A shallow metal dish covers the middle of a rotating plate, over an electrical connector and a cable slot. We need the seal between them. Datum: the plate's axis and top surface.

The dish has a flat rim from radius 86 to 98 mm, and its screws are tightened until the rim sits 3 mm above the plate. There are five M3 screws at radius 92.5, 72 degrees apart. An M4 screw also comes up through the plate from below, at radius 90 and 18 degrees from one of the five, and its end stands 0.24 mm above the plate. Slide holders begin at radius 100, so nothing may bulge beyond that.

Rinse water, ethanol and mineral oil splash on the outside all day, and the plate gets warm from heaters that run at 75 °C. There is no pressure. The dish comes off only for service. One for each instrument, 250 a year.

There is no pressure to hold back, only splashes, and the dish is thin sheet with screws 109 mm apart. A hard seal would lift between them. Soft closed-cell nitrile foam follows the rim with little force, does not soak up liquid and stands the oil.

It is 4 mm thick and is squeezed to 3 mm, a quarter, which leaves some spring for a rim that is not quite flat. Over the end of the M4 screw it is squeezed to 2.76 mm, 31%, which soft foam takes, and 6 mm of foam lies outside that screw. The ring runs from radius 87 to 98, so it lies wholly under the flat rim. Five 3.4 mm holes sit in the middle of that 11 mm width, with 3.8 mm of foam on each side, so there is a seal both inside and outside every screw.

The outline and holes are water-jet cut from sheet, with no tool to pay for. They must not be laser cut: closed-cell nitrile foam is commonly blended with PVC, which gives off hydrogen chloride when it burns.

The part in FreeCAD (millimetres):

```python
"""Dish gasket."""

import FreeCAD as App
import Part
from FreeCAD import Vector

DISH_R = 98
DISH_RIM = 12
DISH_SCREWS = [
    App.Rotation(Vector(0, 0, 1), 72 * k - 9).multVec(Vector(DISH_R - 5.5, 0, 0))
    for k in range(5)
]
FOAM_T = 4


def holes(shape, places, d, depth=6):
    drills = [
        Part.makeCylinder(d / 2, 2 * depth, p - Vector(0, 0, depth)) for p in places
    ]
    return shape.cut(drills)


piece = Part.makeCylinder(DISH_R, FOAM_T)
piece = piece.cut(Part.makeCylinder(DISH_R - DISH_RIM + 1, FOAM_T + 2, Vector(0, 0, -1)))
piece = holes(piece, DISH_SCREWS, 3.4)

result = piece
Part.show(result)
```
